To zero the roll axis of a robot's forearm, a gauge pin drops into a V-notch on the turning wrist. Please design the piece that holds the gauge; one per robot, 800 a year.

It sits on a flat, 44 mm across, milled on a fixed aluminium housing 56 mm from the roll axis. Take the middle of that flat as datum. The notch passes 61.5 mm ahead of it, along the axis, on a face 58 mm from the axis. In between lies a gearbox rim of 61 mm radius, and the wrist turns with up to 60 mm radius beneath the gauge.

The gauge is a bought cartridge with an M8 thread. Its collar must seat 13 mm above the notched face. A dial gauge pushes on it with a few newtons. The holder must go back to the same place after removal, without play across the notch.

The collar's seat lies 58 + 13 = 71 mm from the axis, and the flat at 56, so the holder is 15 mm high. I mill it from 6061-T6 as a foot and a bar in one piece.

The foot is 18 x 40 x 7 mm. The bar above it is 15 mm wide and 8 mm thick, so its underside runs 63 mm from the axis and clears the gearbox rim by 2 mm. It ends 7 mm beyond the middle of the M8 hole. Over 52.5 mm of overhang, 10 N bends it by about 0.01 mm, and toward the notch's depth, not across it.

Two M5 screws, 26 mm apart, hold the foot on either side of the bar; their heads clear it by just over 1 mm. Screws alone leave play in their holes, so two 3 mm spring pins, set diagonally, fix the position. Their holes go right through, so that the pins can be driven from above.

The model, in build123d:

```python
"""A4 gauge holder."""

import math
from functools import cache
from typing import NamedTuple
from build123d import *

FOREARM_L = 620
LEAD_IN = 0.5
PITCH = {3: 0.5, 4: 0.7, 5: 0.8, 6: 1, 8: 1.25, 10: 1.5, 12: 1.75, 16: 2}
CLEAR = {3: 3.4, 4: 4.5, 5: 5.5, 6: 6.6, 8: 9, 10: 11, 16: 17.5}
POINT = 140
MOUTH = 4.5
GAUGE = 8
NOSE_FACE = 348
A4_NOTCH_X = -174.5
A4_HOLDER_Z = 36
HOLDER_W = 15
HOLDER_END = 7
A4_HOLDER_T = 15
HOLDER_FOOT = (18, 40, 7)
A4_HOLDER_SPOTS = ((0, -13), (0, 13))
SPRING_PIN = (3, 14)
A4_HOLDER_PINS = ((-5.5, -4), (5.5, 4))
WAYS = {"+X": (1, 0, 0), "-X": (-1, 0, 0), "+Y": (0, 1, 0), "-Y": (0, -1, 0), "+Z": (0, 0, 1), "-Z": (0, 0, -1)}


def on(way, level, spots=((0, 0),)):
    """Planes that look along way at that level; a spot gives the two other coordinates in the order x, y, z."""
    k = "XYZ".index(way[1])
    return [Plane((*spot[:k], level, *spot[k:]), x_dir=(0, 1, 0) if k == 0 else (1, 0, 0), z_dir=WAYS[way]) for spot in spots]


def tan(degrees):
    return math.tan(math.radians(degrees))


class Cut(NamedTuple):
    """Round features of one size. Their planes look out of the metal; over is the metal above them that goes too, core the hole that is there already.
    kind: "face" or "pocket" (milled), "seat" (H7, with a lead-in), "sink" (flat-bottomed), "countersink" (90 degrees), "notch" (a countersink drawn along the plane's x, so far as depth),
    "drill", "ream" or "tap" (depth is the thread's)."""
    name: str
    kind: str
    at: list
    d: float
    depth: float = 0
    over: float = 0
    core: float = 0
    point: float = POINT
    lead: tuple = (LEAD_IN, LEAD_IN)

    @property
    def drilled(self):
        """Diameter and full depth of the drill."""
        if self.kind == "tap":
            return round(self.d - PITCH[self.d] + 0.01, 1), self.depth + 3 * PITCH[self.d]
        return (round(self.d - (0.2 if self.d < 13 else 0.5), 1), self.depth + (2 if self.point == POINT else 0.5)) if self.kind == "ream" else (self.d, self.depth)

    def shape(self):
        r, top = self.d / 2, self.over + 0.01
        if self.kind == "notch":
            vee = Face(Wire.make_polygon([(-self.depth / 2, y, z) for y, z in ((0, -r), (r + top, top), (-r - top, top))]))
            return Solid.extrude(vee, (self.depth, 0, 0)).fuse(*(Pos(s * self.depth / 2, 0, -r) * Solid.make_cone(0, r + top, r + top) for s in (-1, 1)))
        mouth = [(r + MOUTH, top), (r + MOUTH, 0)] if self.over else [(r + self.lead[0], top)]
        wall = [*mouth, (r + self.lead[0], 0), (r, -self.lead[1])] if self.kind == "seat" else [(r, top)]
        wall.append((r, -self.depth))
        if self.kind == "countersink":
            wall.append((0, -r))
        elif self.kind in ("drill", "tap", "ream"):
            d, deep = self.drilled
            wall += [(d / 2, -self.depth), (d / 2, -deep)] * (self.kind != "drill") + [(0, -deep - d / 2 / tan(self.point / 2))]
        else:
            wall.append((0, -self.depth))
        return Solid.revolve(Face(Wire.make_polygon([(x, 0, z) for x, z in [(0, top), *wall]])), 360, Axis.Z)


def machine(cuts):
    """Takes the features out of the part that is being built."""
    for cut in cuts:
        tool = cut.shape()
        add([plane * tool for plane in cut.at], mode=Mode.SUBTRACT)


A4_PIN = FOREARM_L + A4_NOTCH_X - NOSE_FACE - A4_HOLDER_Z
A4_HOLDER_BAR = (-HOLDER_FOOT[0] / 2, A4_PIN + HOLDER_END)
A4_HOLDER_CUTS = [
    Cut("screws", "drill", on("+Z", HOLDER_FOOT[2], A4_HOLDER_SPOTS), CLEAR[5], HOLDER_FOOT[2] + 0.5),
    Cut("pins", "drill", on("+Z", A4_HOLDER_T, A4_HOLDER_PINS), SPRING_PIN[0], A4_HOLDER_T + 0.5),
    Cut("gauge", "tap", on("+Z", A4_HOLDER_T, [(A4_PIN, 0)]), GAUGE, A4_HOLDER_T - HOLDER_FOOT[2] + 2.5),
]


@cache
def make_a4_gauge_holder():
    with BuildPart() as holder:
        with BuildSketch():
            RectangleRounded(*HOLDER_FOOT[:2], 5)
        extrude(amount=HOLDER_FOOT[2])
        with BuildSketch(Plane.XY.offset(HOLDER_FOOT[2])), Locations((sum(A4_HOLDER_BAR) / 2, 0)):
            RectangleRounded(A4_HOLDER_BAR[1] - A4_HOLDER_BAR[0], HOLDER_W, 5)
        extrude(amount=A4_HOLDER_T - HOLDER_FOOT[2])
        machine(A4_HOLDER_CUTS)
    return holder.part


result = make_a4_gauge_holder()
```
